An airspeed probe sticks out of the nose of a small delivery drone. This part closes the fuselage's front and holds the probe.

Requirements, with x forward, z up and y = 0 on the centre plane:

- The fuselage ends in a flat face through x = 46, z = 86, whose normal points forward and 35 degrees up. The face is a closed wall, but for a 4.3 mm hole for the probe. The joint is permanent.
- Its outside is elliptical: 48 mm wide from z = 68 to 102 at x = 28, and 32 mm wide from z = 73 to 97 at x = 42. The cap must continue it smoothly.
- The probe is a 4 mm tube along x at z = 96. It is pushed in from behind and ends at x = 76. Its four static holes, 0.6 mm wide, are at x = 68.
- The probe must point straight ahead and survive knocks in handling; the air load is negligible.
- The cap itself must end well behind the probe's tip and its static holes.
- Rain must not get in round the tube.
- 100 a year.

The cap is a rounded shape with one accurate hole. It is sintered in PA12: the curve comes free, and no mould is needed for 100 a year.

It carries the fuselage's ellipses on to a blunt end at x = 53, which leaves the probe's tip 23 mm ahead and its static holes 15 mm ahead, in cleaner air. The nose still raises the pressure at these holes, by roughly a quarter of the dynamic pressure as I estimate it from the fuselage's sections. Uncorrected, the airspeed would read some 13% low (√0.75 = 0.87), so that has to be calibrated out. The back is cut flat to the given face, so the whole section is glue area. I leave it solid, as it is only a few cubic centimetres and a shell would have less to bond.

At the probe's height the sloping nose would be too thin to hold a tube straight. A 7 mm boss along x therefore stands out of the skin to x = 51 and gives 12 mm of bore, three times the probe's diameter. The bore is 4.3 mm, and the gap takes the glue that fixes the tube and seals out rain. The glue is run in from the front once the tube is in place, as the probe's holes would pick it up on their way through the bore.

The boss starts at x = 35, behind the sloping back, and the back cut trims it. The back meets the top of the bore at x = 37.5, so a boss that started at x = 39, where the back crosses the bore's axis, would leave less than 0.3 mm of skin over the bore just behind it, too thin to sinter soundly. This way the boss's own wall of 1.35 mm covers the bore right to the back. At the joint it stands about 0.4 mm proud of the skin.

The model, in CadQuery:

```python
"""Nose cap."""

from math import cos, radians, sin
import cadquery as cq

PLAY = 0.3
BODY_ROWS = [(-268, 1.5, 50, 52.5), (-240, 8, 49, 61), (-200, 17, 51, 73), (-160, 27, 53, 86), (-120, 35, 54, 99), (-80, 41, 54, 108),
             (-50, 42, 55, 111.5), (-20, 39, 58, 111), (8, 32, 63, 107), (28, 24, 68, 102), (42, 16, 73, 97), (50, 9, 78, 92), (53, 3, 82, 87)]
NOSE_AT, NOSE_LEAN = (46, 0, 86), 35
PITOT_X, PITOT_Z, PITOT_D = (27, 76), 96, 4


def fuselage_body():
    sections = [
        cq.Wire.makeEllipse(
            half,
            (top - bottom) / 2,
            cq.Vector(x, 0, (top + bottom) / 2),
            cq.Vector(1, 0, 0),
            cq.Vector(0, 1, 0),
        )
        for x, half, bottom, top in BODY_ROWS
    ]
    return cq.Workplane(obj=cq.Solid.makeLoft(sections))


NOSE_FRAME = cq.Plane(
    origin=NOSE_AT,
    xDir=(0, 1, 0),
    normal=(cos(radians(NOSE_LEAN)), 0, sin(radians(NOSE_LEAN))),
)

front = cq.Workplane(NOSE_FRAME).rect(60, 60).extrude(30)
back = cq.Workplane(NOSE_FRAME).rect(60, 60).extrude(-30)

# starts behind the sloping back, which trims it
boss = cq.Workplane("YZ", origin=(NOSE_AT[0] - 11, 0, PITOT_Z)).circle((PITOT_D + 3) / 2).extrude(16)
hole = cq.Workplane("YZ", origin=(PITOT_X[0], 0, PITOT_Z)).circle((PITOT_D + PLAY) / 2).extrude(40)

cap = fuselage_body().intersect(front).union(boss).cut(back).cut(hole)

result = cap
```
